- Body of a rudder actuator: it holds gear and output shaft, and shuts its hole in the hull against 3.0 MPa of sea water. 24 a year.
- Datum: the hull's seat, plus outward. Below it an 86 mm bore, above it a 114 mm recess.
- A fin's foot stands on this part at +6, with a 42 mm bore round the output, up to +24.3. Its four M5 screws pass through to the hull, on radius 50, at 45°. The hull's seat also has two M4 threads, 12 deep, on the same radius at 0° and 180°.
- Output shaft 20 mm, 35 N m. Bearings 20 × 32 × 7 at −2.5 and +7.5, a 1.5 mm wave spring between, and a pressure seal 20 × 35 × 5 on a 3 mm backing ring.
- Gear ring: 70 across, seated at −34.3, twelve M3 on a 62 circle. Its flexible cup, 50.4 across, turns above.
- Motor housing: 70 mm pilot at −47, four M3 on a 79 circle.
- The actuator must stay put when the fin is off.

Bearings, gear, seal and motor must share one axis, so I turn the housing from 6061-T6 and bore nearly everything from its two ends. It is anodised, because its outer face is wet.

The sea pushes on the whole 86 mm bore: 3.0 × π × 43² = 17.4 kN. A 6 mm flange, 113.4 across, carries this onto the hull's seat, with 11 MPa of shear at its root. Pressure thus seats the housing, and the screws needn't hold it. One O-ring groove lies in the 86 mm body.

A ledge 1.5 mm thick parts the two bearings. The outer one presses on it with the shaft's 0.95 kN of sea thrust, only 6 MPa in shear, and the spring pushes off its other side. The seal's pocket opens outward, so that pressure holds the seal on its ring.

Two countersunk M4 screws in the flange keep the actuator in place without the fin.

CAD program (FreeCAD, mm):

```python
"""Gear housing. z points outward from the hull's axis; the brief's datum, the hull's seat, lies at z = 121."""

import FreeCAD as App
import Part
from FreeCAD import Vector
import math

FOOT_D = 114
FOOT_Z = 127
ACT_SEAT = 121
ACT_D = 86
ACT_SCREW_R = 50
NECK_D = 42
NECK_TOP = 145
SEAL_W = 5
SEAL_BACKING = 3
SEAL_Z = NECK_TOP - SEAL_W
OUT_BEARINGS, CUP_Z, GEAR_END, MOTOR_SCREW_PCD = (118.5, 128.5), 108, 74, 79
SPRING_H = 1.5
SPLINE_OD = 70
SPLINE_PCD = 62
CUP_L = 21.3
SPLINE_Z = CUP_Z - CUP_L
PITCH = {3: 0.5, 4: 0.7, 5: 0.8, 6: 1, 8: 1.25, 10: 1.5, 12: 1.5, 14: 1.5, 16: 1.5, 20: 1.5, 24: 1.5, 32: 1.5}  # fine from M12 on


def polar(z, r, count, first=0, way=1):
    """Round the z axis, with z pointing up (1) or down (-1): each place's point and the direction of its hole."""
    angles = [math.radians(first + k * 360 / count) for k in range(count)]
    return [(Vector(r * math.cos(a), r * math.sin(a), z), Vector(0, 0, -way)) for a in angles]


def half_section(points):
    """A face to revolve, from points (along the axis, radius); a third number chamfers that corner."""
    corners = []
    for before, point, after in zip(points[-1:] + points[:-1], points, points[1:] + points[:1]):
        here = Vector(point[1], 0, point[0])
        if len(point) > 2:
            corners += [here + (Vector(p[1], 0, p[0]) - here).normalize() * point[2] for p in (before, after)]
        else:
            corners.append(here)
    return Part.Face(Part.makePolygon(corners + corners[:1]))


def groove(start, width, r, root):
    return [(start, r), (start, root), (start + width, root), (start + width, r)]


def drill(places, *steps):
    """A hole down from each place, in steps of (diameter, depth)."""
    return [Part.makeCylinder(d / 2, depth, point, down) for point, down in places for d, depth in steps]


def tap(places, d, depth):
    """A blind thread, drilled three pitches deeper."""
    pitch = PITCH[d]
    return drill(places, (d, depth), (d - pitch, depth + 3 * pitch))


def countersink(places, d, depth):
    """The seat of an ISO 10642 screw whose head lies at each place."""
    heads = [Part.makeCone(1.12 * d, 0, 1.12 * d, point, down) for point, down in places]
    return drill(places, (d * 1.1, depth)) + heads


r, (inner, outer), land = ACT_D / 2 - 0.03, OUT_BEARINGS, OUT_BEARINGS[0] + 7 + SPRING_H
section = half_section([(GEAR_END, SPLINE_OD / 2, 0.5), (GEAR_END, r, 1), *groove(ACT_SEAT - 10, 4, r, 40.6), (ACT_SEAT, r), (ACT_SEAT, FOOT_D / 2 - 0.3, 0.5), (FOOT_Z, FOOT_D / 2 - 0.3, 0.5), (FOOT_Z, NECK_D / 2 - 0.03),
                        (NECK_TOP, NECK_D / 2 - 0.03, 0.8), (NECK_TOP, 17.5, 0.5), (SEAL_Z - SEAL_BACKING, 17.5), (SEAL_Z - SEAL_BACKING, 16, 0.3), (outer, 16), (outer, 14), (land, 14), (land, 16), (inner, 16, 0.3),
                        (inner, 27), (SPLINE_Z, 27, 0.5), (SPLINE_Z, SPLINE_OD / 2)])
housing = section.revolve(Vector(0, 0, 0), Vector(0, 0, 1), 360)
housing = housing.cut(tap(polar(SPLINE_Z, SPLINE_PCD / 2, 12, way=-1), 3, 10))
housing = housing.cut(tap(polar(GEAR_END, MOTOR_SCREW_PCD / 2, 4, way=-1), 3, 8))
housing = housing.cut(drill(polar(FOOT_Z, ACT_SCREW_R, 4, 45), (5.5, FOOT_Z - ACT_SEAT)))
housing = housing.cut(countersink(polar(FOOT_Z, ACT_SCREW_R, 2), 4, FOOT_Z - ACT_SEAT))

result = housing.removeSplitter()
Part.show(result)
```
